A slope mower's 45 kg battery pack rides in a wheeled basket, and this is the surface it stands on. The datum is the middle of the pack.
- Steel tubes border it: inner faces at x = ±147 mm and 306 mm behind the datum, with inside corners of 57 mm radius. In front, a steel sheet ends it 189 mm ahead of the datum. The side tubes end 144 mm ahead of the datum; from there to the sheet the floor's sides are free.
- The pack is 253 mm wide over its end covers. It rests on these alone, on a 42 mm strip at each end. Its centre of mass lies about 130 mm above the floor.
- Four screw heads, 8 mm across, stand 3.5 mm out of the pack's underside at x = ±45 mm, 172 mm ahead and behind.
- Three straps, 30 × 1.5 mm, go round the pack and under the floor, at the datum and 122 mm ahead and behind. The pack's case is 249 mm wide there.
- Shocks double the weight.

The pack's sides stand only 20 mm from the tubes, so a thin sheet is enough. On level ground each corner presses with 45 × 9.81 × 2/4 = 220 N. At 20 mm from the tube, on a strip 42 mm wide and 2 mm thick, that gives 157 MPa. Across a slope the lower side takes more, at most √(0.5² + (130/253)²) = 0.72 of the weight, at about 46°. That is 317 N a corner and 226 MPa, just under the 235 MPa at which S235 yields. When the mower stands aslant on the slope, the lowest corner takes more still. The strips' middles are 330 mm apart, so that is at most √(0.25² + (130/506)² + (130/660)²) = 0.41 of the weight, or 361 N. On the strip's 42 mm alone that would be 258 MPa, and the sheet would yield. But the load also spreads into the sheet behind the strip, about as far as the lever is long, and on 62 mm it gives 175 MPa. The front corners lie ahead of the tubes' ends, but the pack's front edge stands 3 mm from the front sheet, which carries them on a lever of less than 10 mm. So I take 2 mm S235, laser-cut and welded to the tubes and the front sheet.

The outline fills the frame with 0.1 mm of gap at the sides and follows the rear corners.

Six slots of 36 × 6 mm lie right beside the pack's case, so each strap pulls straight down. Four 9 mm holes receive the screw heads. They let the pack sit flat and also keep it from sliding, so no separate stops are needed.

CAD program (CadQuery, mm):

```python
"""Basket floor. y runs to the rear, and the pack's middle, the brief's datum, is at y = 414; the pack stands on z = 0."""

import cadquery as cq

SIDES = (-1, 1)
BASKET_X = 157
BASKET_D = 20
BASKET_R = 65
BASKET_FRONT = 222
WING_T = 3
SKID_TAIL = (730, 135)
FLOOR_T = 2
CASE = (249, 368, 305)
PACK_Y = 414
STRAP_YS, STRAP_W, STRAP_T, LID_SCREW = (-122, 0, 122), 30, 1.5, (45, 172)


def make_basket_floor():
    half, rear = BASKET_X - BASKET_D / 2, SKID_TAIL[0] - BASKET_D / 2
    blank = (
        cq.Workplane("XY")
        .moveTo(0, BASKET_FRONT + WING_T)
        .rect(2 * half - 0.2, rear - 0.1 - BASKET_FRONT - WING_T, centered=(True, False))
        .extrude(-FLOOR_T)
        .edges("|Z").edges(">Y")
        .fillet(BASKET_R + 2 - BASKET_D / 2)
    )
    strap_slots = (
        cq.Workplane("XY")
        .pushPoints([(s * (CASE[0] + STRAP_T) / 2, PACK_Y + y) for s in SIDES for y in STRAP_YS])
        .rect(6, STRAP_W + 6)
        .extrude(-FLOOR_T)
        .edges("|Z")
        .fillet(2.5)
    )
    screw_holes = (
        cq.Workplane("XY")
        .pushPoints([(a * LID_SCREW[0], PACK_Y + b * LID_SCREW[1]) for a in SIDES for b in SIDES])  # the screw heads under the pack locate it
        .circle(4.5)
        .extrude(-FLOOR_T)
    )
    return blank.cut(strap_slots).cut(screw_holes)


result = make_basket_floor()
```
